Design the second reduction gear of a micro servo. It turns loose on the 1.4 mm steel shaft of the angle sensor, which itself turns with the output. Z from the thrust ring below (diameter 4.8); mm.
- Input: pinion of 10 teeth, module 0.25, 20 degrees, shift +0.45, tip radius 1.60, axis 6.0 away, Z -0.3 to 1.35.
- Output: wheel of 31 teeth, module 0.3, 20 degrees, shift -0.45, teeth 0.012 thicker than standard, same distance, Z 1.4 to 3.3.
- The output gear turns above, its underside at Z 3.65. A push on the horn comes down through this gear to the ring.
- Up to 13 mN m, about 800 rpm, in both directions.
- Room air, dry to damp.
- Quantity: 200,000 a year.

With 6.0 mm centres on both sides, the counts follow: 38 teeth on the wheel and 9 on the pinion. The pinion's teeth carry 13 mN m / 1.35 mm = 9.6 N, spread over the next wheel's 1.9 mm face, so I can stay with moulded PA6.

The bore is the awkward part. A 1.4 mm shaft inside a 9-tooth pinion leaves only about 0.4 mm of wall under the teeth, and PA6 flows into that well. Shifting the pinion outward by 0.45 of a module is what keeps this wall. Its teeth are 0.012 mm thinner, to match the thicker ones on the mating wheel.

The wheel is 1.0 mm thick and drawn 0.04 mm inward, as room for swelling. At 3.55 mm tall, the gear has 0.05 mm of play at each end, so a push on the horn closes 0.1 mm and then rests on the ring. The gate wells lie outside that ring.

The model, in CadQuery:

```python
"""Second gear. Modelled with Z 0 at the wheel's underside, 0.05 above the thrust ring; the constants in _Z count from the floor of the servo's case."""

from math import acos, cos, degrees, pi, radians, sin, tan
import cadquery as cq

UPPER_SEAM_Z = 15.9
DECK_Z = UPPER_SEAM_Z - 0.9  # the gear deck, sunk inside its lip


class Stage:
    def __init__(
        self,
        module,
        pinion,
        wheel,
        shift,
        face,
        addendum,  # of the pinion, in modules
        balance=0.0,  # tooth thickness that the pinion gives to the wheel, in modules
        pressure_angle=20,
        swell=0.0,  # mm by which the wheel's teeth stand further in as moulded: room for PA6 to grow in damp air
    ):
        self.module = module
        self.pinion = pinion
        self.wheel = wheel
        self.shift = shift
        self.face = face
        self.addendum = addendum
        self.balance = balance
        self.pressure_angle = pressure_angle
        self.swell = swell

    @property
    def pinion_tip_r(self):
        return self.module * (self.pinion / 2 + self.addendum + self.shift)


STAGES = (
    Stage(0.2, 8, 38, 0.5, 0.8, 0.87, swell=0.025),
    Stage(0.25, 10, 38, 0.45, 1.0, 0.95, swell=0.04),
    Stage(0.3, 9, 31, 0.45, 1.9, 0.88, 0.04),
    Stage(0.4, 7, 23, 0.35, 3.6, 0.83, 0.05, 25),
)
TIP_CLEARANCE = 0.25  # modules
PINION_ROOT_RISE = 0.3  # height of the round root, in modules
WHEEL_ROOT_RISE = 0.55
TOOTH_LEAD_IN = 0.15  # chamfer at the pinions' free ends
BACKLASH = 0.03  # each mesh; with the bores' play the horn has 1.8 degrees
WHEEL_GAP = 0.35  # between one wheel and the next above it; 0.15 is left when both use their end play
END_PLAY = 0.05  # at each thrust face, 0.15 a stack
RUNNING_PLAY = 0.03  # on the diameter: bores from ground core pins, on ground steel
BORE_BREAK = 0.1
GATE_WELL = (1.2, 0.9, 0.3)  # sinks a pin gate's vestige below the wheel's underside: mouth, floor, depth
GATE_R = (2.1, 3.1, 2.6, 3.3)  # circle of the three gates on gears 1 to 3 and the output gear, clear of the thrust faces
PIN_BOSS_HEIGHT = 0.1
GEAR_1_Z = DECK_Z + PIN_BOSS_HEIGHT + END_PLAY
GEAR_2_Z = GEAR_1_Z + STAGES[0].face + WHEEL_GAP
GEAR_3_Z = GEAR_2_Z + STAGES[1].face + WHEEL_GAP
OUTPUT_Z = GEAR_3_Z + STAGES[2].face + WHEEL_GAP
POT_SHAFT_D = 1.4  # stainless steel: it is gear 2's axle and the output's lower support


def polar(radius, angle):
    return radius * cos(radians(angle)), radius * sin(radians(angle))


def toothing(z, stage, teeth, shift, addendum, dedendum, extra, root_rise):
    """An involute spur outline with round roots and a tooth on +X."""
    module, alpha = stage.module, radians(stage.pressure_angle)
    pitch_r = module * teeth / 2
    base_r = pitch_r * cos(alpha)
    tip_r = pitch_r + module * (addendum + shift)
    root_r = pitch_r - module * (dedendum - shift)
    foot_r = root_r + module * root_rise
    start_r = max(base_r, foot_r)
    flank_r = 0.6 * start_r + 0.4 * tip_r

    def half(radius):
        roll = acos(min(base_r / radius, 1))
        return degrees((pi / 2 + 2 * shift * tan(alpha) + extra - BACKLASH / module / 2) / teeth + tan(alpha) - alpha - tan(roll) + roll)

    pitch, foot = 360 / teeth, half(start_r)
    outline = cq.Workplane("XY", origin=(0, 0, z)).moveTo(*polar(foot_r, -foot))
    for k in range(teeth):
        middle = k * pitch
        if start_r > foot_r:
            outline = outline.lineTo(*polar(start_r, middle - foot))
        outline = (
            outline.threePointArc(polar(flank_r, middle - half(flank_r)), polar(tip_r, middle - half(tip_r)))
            .lineTo(*polar(tip_r, middle + half(tip_r)))
            .threePointArc(polar(flank_r, middle + half(flank_r)), polar(start_r, middle + foot))
        )
        if start_r > foot_r:
            outline = outline.lineTo(*polar(foot_r, middle + foot))
        outline = outline.threePointArc(polar(root_r, middle + pitch / 2), polar(foot_r, middle + pitch - foot))
    return outline.close()


def wheel_outline(z, stage):
    return toothing(z, stage, stage.wheel, -stage.shift - stage.swell / stage.module, 1, stage.addendum + TIP_CLEARANCE, stage.balance, WHEEL_ROOT_RISE)


def pinion_outline(z, stage):
    return toothing(z, stage, stage.pinion, stage.shift, stage.addendum, 1 + TIP_CLEARANCE, -stage.balance, PINION_ROOT_RISE)


def pinion_teeth(z, stage, length):
    """A pinion that stands on z, its free end chamfered to slide into mesh."""
    end_r = stage.pinion_tip_r - TOOTH_LEAD_IN
    cone = cq.Solid.makeCone(end_r + length, end_r, length, cq.Vector(0, 0, z))
    return pinion_outline(z, stage).extrude(length).intersect(cq.Workplane(obj=cone))


def gate_wells(radius):
    """Three dimples in a wheel's underside, in which its pin gates break off."""
    mouth, floor, depth = GATE_WELL
    well = cq.Solid.makeCone(mouth / 2, floor / 2, depth)
    return cq.Workplane("XY").polarArray(radius, 0, 360, 3).eachpoint(lambda spot: well.moved(spot))


driven = STAGES[1]
driving = STAGES[2]
height = OUTPUT_Z - END_PLAY - GEAR_2_Z
axle_d = POT_SHAFT_D
gate_r = GATE_R[1]

bore = axle_d + RUNNING_PLAY
gear = (
    wheel_outline(0, driven)
    .extrude(driven.face)
    .union(pinion_teeth(driven.face, driving, height - driven.face))
    .faces(">Z")
    .workplane(origin=(0, 0, 0))
    .hole(bore)
    .edges(cq.selectors.NearestToPointSelector((0, 0, 0)))
    .chamfer(BORE_BREAK)
    .cut(gate_wells(gate_r))
)

result = gear
```
